- Holds three light rings against the back of a toaster's front skin, and carries the key board behind them.
- Datum: the skin's front face (depth 0), the buttons' centre line (x 0), heights from the counter.
- Rings: backs at depth 5.4, heights 124, 92 and 62. On each button's axis, its 3 mm stem reaches to depth 5.9 and the key's 3.5 mm plunger comes forward to depth 6.4. The button's return spring, 6.8 mm outside and 6 mm inside, stands on this part.
- Lamps: 3 mm, at x -10, -8.5 and -8.5, must shine into the rings.
- Board: 30 mm wide, heights 50 to 136, front at depth 13.4, 1.6 thick, holes at x 0, heights 77 and 108.
- The only support is a 0.5 mm steel flange: inner face at x 24.5, heights 45 to 141, to depth 26, with 3.3 mm holes at depth 10, heights 58 and 128. A rib of the end cap backs it at depth 24.
- A hard push on a button: 30 N.
- The board is live; the bay reaches 60 °C. 100,000 a year.

It hangs from one side, so a push on a button tries to tip it: 30 x 24.5 = 735 N·mm. I make the side wall a heel that reaches to depth 26 mm. It bears on the flange where the cap's rib backs it, 14 mm behind the screws, and the couple is 735 / 14 = 53 N.

That calls for stiffness when warm, next to a live board, so the material is flame-retardant PBT with 30 % glass, injection moulded. The plate is 2 mm thick with its front at depth 5.4, where it clamps the rings. The end walls slope down from the heel as gussets, and the far side stays open.

The plate has 5 mm holes for the stems and the keys' plungers, which meet inside them, small enough for the springs to stand round them, and 3.6 mm windows for the lamps. Two bosses hold the board at depth 13.4. Their pilot holes run on through the plate, because a 9.5 mm screw reaches almost to its front. Side cores form the two holes for the flange's screws.

The model, in FreeCAD:

```python
"""Button carrier. Origin on the wrap's face under the buttons; z points into the toaster, y down."""

import math

import FreeCAD as App
import Part
from FreeCAD import Vector

LENGTH = 360
SKIN = 0.5
SEAM_X = LENGTH / 2 + 2 * SKIN
PLASTIC = 2
DRAFT = 1
BUTTON_X, BUTTON_Z = 156, (124, 92, 62)
LARGE, SMALL = (31, 23, 14, 10), (26.4, 18.5, 11.2, 8.5)
BUTTONS = list(zip(BUTTON_Z, (LARGE, SMALL, SMALL)))
RING_BACK = 5.4
KEYS_DEPTH = 13.4
KEYS_SCREWS = (77, 108)
CARRIER_Z, CARRIER_SCREWS, CARRIER_DEPTH, HEEL = (45, 141), (58, 128), 10, 26
SCREW_L = 9.5
PILOT = 2.3
STIFF_PILOT = 2.55
BOSS = 6.2


def rectangle(length, width, radius, z):
    """A centred rectangular wire at height z, with rounded corners if radius is not 0."""
    x, y = length / 2 - radius, width / 2 - radius
    corners = [Vector(x, y, z), Vector(-x, y, z), Vector(-x, -y, z), Vector(x, -y, z)]
    if radius == 0:
        return Part.makePolygon(corners + corners[:1])
    arcs = [
        Part.makeCircle(radius, corner, Vector(0, 0, 1), 90 * i, 90 * i + 90)
        for i, corner in enumerate(corners)
    ]
    edges = []
    for arc, following in zip(arcs, arcs[1:] + arcs[:1]):
        start = arc.valueAt(arc.LastParameter)
        end = following.valueAt(following.FirstParameter)
        edges += [arc, Part.makeLine(start, end)]
    return Part.Wire(edges)


def drafted_block(length, width, height, draft, radius=0):
    """A centred block that narrows from z = 0 to z = height."""
    inset = abs(height) * math.tan(math.radians(draft))
    base = rectangle(length, width, radius, 0)
    end = rectangle(length - 2 * inset, width - 2 * inset, radius - inset if radius else 0, height)
    return Part.makeLoft([base, end], True, True)


def boss(height, outer=BOSS, hole=PILOT, floor=0.2):
    """A drafted screw boss that stands on z = 0."""
    body = Part.makeCone(outer / 2 + height / 90, outer / 2, height)
    pilot = Part.makeCone(hole / 2 - height / 100, hole / 2, height - floor, Vector(0, 0, floor))
    return body.cut(pilot)


CARRIER_X = (-17, SEAM_X - SKIN - BUTTON_X)


def carrier_holes():
    """The pilot holes that side cores form for the two screws through the wrap's flange."""
    x = CARRIER_X[1] - SCREW_L + SKIN
    return [
        Part.makeCylinder(STIFF_PILOT / 2, 40, Vector(x, -z, CARRIER_DEPTH), Vector(1, 0, 0))
        for z in CARRIER_SCREWS
    ]


(x0, x1), (z0, z1) = CARRIER_X, CARRIER_Z
carrier = drafted_block(x1 - x0 + 0.08, z1 - z0, HEEL - RING_BACK, 0.55, 3).translated(
    Vector((x0 + x1) / 2, -(z0 + z1) / 2, RING_BACK)
)
inside = drafted_block(
    x1 - x0 - 0.2, z1 - z0 - 2 * PLASTIC, -(HEEL - RING_BACK - PLASTIC), 0.55, 0.8
).translated(Vector((x0 + x1) / 2 - PLASTIC, -(z0 + z1) / 2, HEEL))
carrier = carrier.cut(inside)
# the end walls slope down as gussets
slope = Part.makePolygon(
    [
        Vector(x0 - 1, 0, RING_BACK + 4),
        Vector(x1 - 4, 0, HEEL + 0.5),
        Vector(x0 - 1, 0, HEEL + 0.5),
        Vector(x0 - 1, 0, RING_BACK + 4),
    ]
)
carrier = carrier.cut(Part.Face(slope).extrude(Vector(0, -(z1 + 1), 0)))
# bosses for the screws through the wrap's flange
for z in CARRIER_SCREWS:
    block = drafted_block(SCREW_L - 1, BOSS, CARRIER_DEPTH + BOSS / 2 - RING_BACK - PLASTIC, DRAFT)
    carrier = carrier.fuse(
        block.translated(Vector(x1 - SCREW_L + SKIN + (SCREW_L - 1) / 2, -z, RING_BACK + PLASTIC))
    )
carrier = carrier.cut(carrier_holes())
for z in KEYS_SCREWS:
    carrier = carrier.fuse(
        boss(KEYS_DEPTH - RING_BACK - PLASTIC, hole=STIFF_PILOT).translated(
            Vector(0, -z, RING_BACK + PLASTIC)
        )
    )

holes = [Part.makeCylinder(2.5, PLASTIC, Vector(0, -z, RING_BACK)) for z in BUTTON_Z]
holes += [
    Part.makeCylinder(1.8, PLASTIC, Vector(-size[3], -z, RING_BACK))  # window for the LED
    for z, size in BUTTONS
]
holes += [
    Part.makeCylinder(STIFF_PILOT / 2 - 0.06, 3, Vector(0, -z, RING_BACK)) for z in KEYS_SCREWS
]
carrier = carrier.cut(holes)

result = carrier.removeSplitter()
Part.show(result)
```
